At one end of a vise's sliding handle, this part keeps the bar from slipping out of a 14.5 mm hole, and it goes on last, after the bar has been plated and passed through. The bar is 14 mm in diameter and ends in a flat shoulder with a tenon of 10.04 mm diameter and 8.5 mm length, which has a 0.5 mm radius at its root; a rubber ring of 24 mm outside diameter rests against the knob's inner face. Hands push and pull on it all day, and 4,000 are needed a year.

Since the bar is already plated, nothing may be formed or welded on it, so the knob is pressed on. Its bore is 10 mm, 0.04 mm under the tenon, and 9.5 mm deep. The tenon stops 1 mm short of the bottom, and the knob seats on the bar's shoulder. A 0.7 mm chamfer at the mouth starts the tenon and clears the radius at its root.

Outside it is 18 mm in diameter, 3.5 mm more than the hole it must not pass, which leaves 4 mm of wall round the bore. It is 12 mm long, with the outer end rounded to 5 mm for the palm.

This is a simple turned piece, so I choose free-cutting steel bar, 11SMnPb30. The outside is chromed to match the bar, while the bore stays bare to keep its fit.

The part in FreeCAD (millimetres):

```python
"""Knob. It bears on the handle's shoulder at z = 0."""

import math

import FreeCAD as App
import Part
from FreeCAD import Vector

KNOB_D = 18
KNOB_L = 12
KNOB_R = 5
TENON_D = 10
KNOB_HOLE = 9.5
KNOB_CHAMFER = 0.7

k, t = KNOB_D / 2, TENON_D / 2
c = math.sqrt(0.5)

p1 = Vector(0, 0, KNOB_HOLE)
p2 = Vector(t, 0, KNOB_HOLE)
p3 = Vector(t, 0, KNOB_CHAMFER)
p4 = Vector(t + KNOB_CHAMFER, 0, 0)
p5 = Vector(k - 0.5, 0, 0)
m5 = Vector(k - 0.5 + 0.5 * c, 0, 0.5 - 0.5 * c)
p6 = Vector(k, 0, 0.5)
p7 = Vector(k, 0, KNOB_L - KNOB_R)
m7 = Vector(k - KNOB_R + KNOB_R * c, 0, KNOB_L - KNOB_R + KNOB_R * c)
p8 = Vector(k - KNOB_R, 0, KNOB_L)
p9 = Vector(0, 0, KNOB_L)

profile = [
    Part.LineSegment(p1, p2),
    Part.LineSegment(p2, p3),
    Part.LineSegment(p3, p4),
    Part.LineSegment(p4, p5),
    Part.Arc(p5, m5, p6),
    Part.LineSegment(p6, p7),
    Part.Arc(p7, m7, p8),
    Part.LineSegment(p8, p9),
    Part.LineSegment(p9, p1),
]
face = Part.Face(Part.Wire([g.toShape() for g in profile]))

result = face.revolve(Vector(0, 0, 0), Vector(0, 0, 1), 360)
Part.show(result)
```
